- Function: take the torque of three planets out of a toy motor's reducer and pass it to a push-in cross axle.
- Datum: z = 0 at the planets' outer face, z positive toward the outside.
- Planets: acetal, 2.4 mm wide, bores 1.5 mm, flared to 2.7 mm over the last 0.3 mm at the outer face, centres 3.15 mm from the axis. The plate behind them lies at z = -2.45.
- Bearing: a greased acetal bore from z = 1.05, where its thrust face lies, to 6.15, flush with the brick's front. It measures 7.2 mm at the inner end and 7.1 mm at the mouth. The space before it is 9.0 mm across.
- Axle: 4.8 mm over arms 1.8 mm thick. A child pushes it in and pulls it out; it must not drop out by itself.
- A small gate stub on the gear behind runs at the centre.
- 46 mN m at stall, 160 rpm.
- 40,000 a year.

Pins, thrust flange and axle socket all turn together, so they are one piece of moulded nylon 12, a good partner for acetal planets and an acetal bearing.

The flange is 8.7 mm across and 0.9 mm thick, which leaves 0.1 mm to the thrust face. Three pins of 1.45 mm, each 2.35 mm long, hold the planets. At stall each carries 46 / 3 / 3.15 = 4.9 N, 1.25 mm from the flange, or about 20 MPa in bending, half of nylon 12's yield stress of about 40.

The hub is 7.0 mm across at the nose and widens by 0.6° a side toward the flange. That is its mould draft, and it matches the bore, so play stays at 0.1 mm along the whole bearing.

The cross socket uses all 5.2 mm of the hub. It grips the axle's tips by 0.02 mm and leaves the flanks free, so that a hand can part them. About 1.1 mm of wall remains outside the tips. Nylon 6 would not keep that grip: it swells by about 0.6% in room air, which widens the socket by 0.03 mm and lets the axle drop out. In nylon 12 the socket widens by less than 0.01 mm, so more than 0.01 mm of grip is left. It costs more than nylon 6, but a hub weighs only 0.2 g.

The gate sits on a flat at the flange's edge, where it cannot rub. A shallow hollow between the pins clears the stub behind.

The model, in build123d:

```python
"""Output hub. The last carrier, with a socket for a cross axle. z = 0 is the flange's inner face, 0.05 mm outside the planets' outer face."""

import math
from build123d import *

PITCH = 8
JOINT = 0.2  # between neighbouring bricks
GRIP = 0.02  # interference of studs and of the tips of cross axles, for a hand's force; brick moulds hold 0.01
STUD_EDGE = 0.2
AXLE_D, AXLE_ARM, AXLE_ROOT = 4.8, 1.8, 0.3
CROSS_BORE_D = AXLE_D - GRIP  # for nylon 12: nylon 6 swells by more than the grip
CROSS_PLAY = 0.04  # beside the arms of an axle, and over its tips where a bore only guides it
LEAD_IN = 0.3
DRAFT = 0.6
SLOPE = math.tan(math.radians(DRAFT))
FLOAT = 0.1  # in seats and bearings
BEVEL_TEETH = 12
BEVEL_TURN = 180 / BEVEL_TEETH  # half a tooth of the bevel gear that the axle carries: turns the socket so that this gear is drawn in mesh
CASE_STUDS = (2, 4)
MOTOR_FACE_Y = -2.3
MODULE = 0.3
SUN_TEETH, PLANET_TEETH = 9, 12
GEAR_WS = (1.2, 1.2, 2.4)  # face width of each stage from the motor on; at stall the last sun's teeth bear 17 MPa, its planets' pins 20
STAGES, PLANETS = len(GEAR_WS), 3
ORBIT = MODULE * (SUN_TEETH + PLANET_TEETH) / 2
CARRIER_T = 0.8
GEAR_FLOAT = 0.05
PLANET_BORE, PLANET_PLAY, PLANET_PIN_EDGE = 1.5, 0.05, 0.15  # the pin holds a planet closer than its backlash does; gear moulds hold 0.02
PIP_ROOM_D = 2.2
PIP_ROOM_H = 0.3
RING_FLOOR = 0.8
FLANGE_D, FLANGE_T, FLANGE_FLAT, HUB_D = 8.7, 0.9, 0.3, 7  # the flat is for the gate


def span(studs):
    return studs * PITCH - JOINT


CASE_W, CASE_L = (span(n) for n in CASE_STUDS)
GEAR_ZS = [RING_FLOOR + GEAR_FLOAT + sum(wide + CARRIER_T + 2 * GEAR_FLOAT for wide in GEAR_WS[:stage]) for stage in range(STAGES)]
CARRIER_ZS = [z + wide + GEAR_FLOAT for z, wide in zip(GEAR_ZS, GEAR_WS)]
FLANGE_Z = CARRIER_ZS[-1]
HUB_END = CASE_L / 2 + MOTOR_FACE_Y
UP = (Align.CENTER, Align.CENTER, Align.MIN)


def cross(across, arm):
    """Section of a cross axle or of its bore."""
    with BuildSketch() as section:
        Rectangle(2 * across, arm)
        Rectangle(arm, 2 * across)
        fillet(section.vertices().sort_by_distance((0, 0, 0))[:4], AXLE_ROOT)
        Circle(across / 2, mode=Mode.INTERSECT)
    return section.sketch


def cross_bore(length, through=True, lead=LEAD_IN, eased=0):
    """Grips a cross axle by the tips of its arms only, and not at all below the height eased; the mouths are chamfered. Its blind end lies at z = 0."""
    arm = AXLE_ARM + CROSS_PLAY
    grip, guide, mouth = cross(CROSS_BORE_D, arm), cross(AXLE_D + CROSS_PLAY, arm), cross(CROSS_BORE_D + LEAD_IN, arm + LEAD_IN)
    with BuildPart() as bore:
        extrude(grip, length)
        if eased:
            extrude(guide, eased)
        loft([Pos(Z=length - lead) * grip, Pos(Z=length) * mouth], ruled=True)
        if through:
            loft([mouth, Pos(Z=LEAD_IN) * (guide if eased else grip)], ruled=True)
    return bore.part


def pin_plate(d, thick, stage):
    """A plate on z = 0 with the three pins of that stage below it, and room in its middle for the gate of the sun that runs there."""
    r, length, edge = (PLANET_BORE - PLANET_PLAY) / 2, GEAR_WS[stage] - GEAR_FLOAT, PLANET_PIN_EDGE
    with BuildPart() as pin:
        with BuildSketch(Plane.XZ):
            Polygon((0, 0), (0, -length), (r - edge, -length), (r, edge - length), (r, -edge), (r + edge, 0), align=None)
        revolve(axis=Axis.Z)
    with BuildPart() as part:
        Cylinder(d / 2, thick, align=UP)
        with PolarLocations(ORBIT, PLANETS):
            add(pin.part)
        Cone(PIP_ROOM_D / 2, PIP_ROOM_D / 2 - FLOAT, PIP_ROOM_H, align=UP, mode=Mode.SUBTRACT)
    return part.part


length = HUB_END - FLANGE_Z - FLANGE_T
flange, socket = pin_plate(FLANGE_D, FLANGE_T, STAGES - 1), cross_bore(length, through=False)
with BuildPart() as hub:
    add(flange)
    with Locations((FLANGE_FLAT - FLANGE_D / 2, 0)):
        Box(FLANGE_D, FLANGE_D, FLANGE_T, align=(Align.MAX, Align.CENTER, Align.MIN), mode=Mode.SUBTRACT)
    with Locations((0, 0, FLANGE_T)):
        Cone(HUB_D / 2 + length * SLOPE, HUB_D / 2, length, align=UP)
    chamfer(hub.edges().sort_by(Axis.Z)[-1], STUD_EDGE)
    with Locations(Location((0, 0, FLANGE_T), BEVEL_TURN)):
        add(socket, mode=Mode.SUBTRACT)

result = hub.part
```
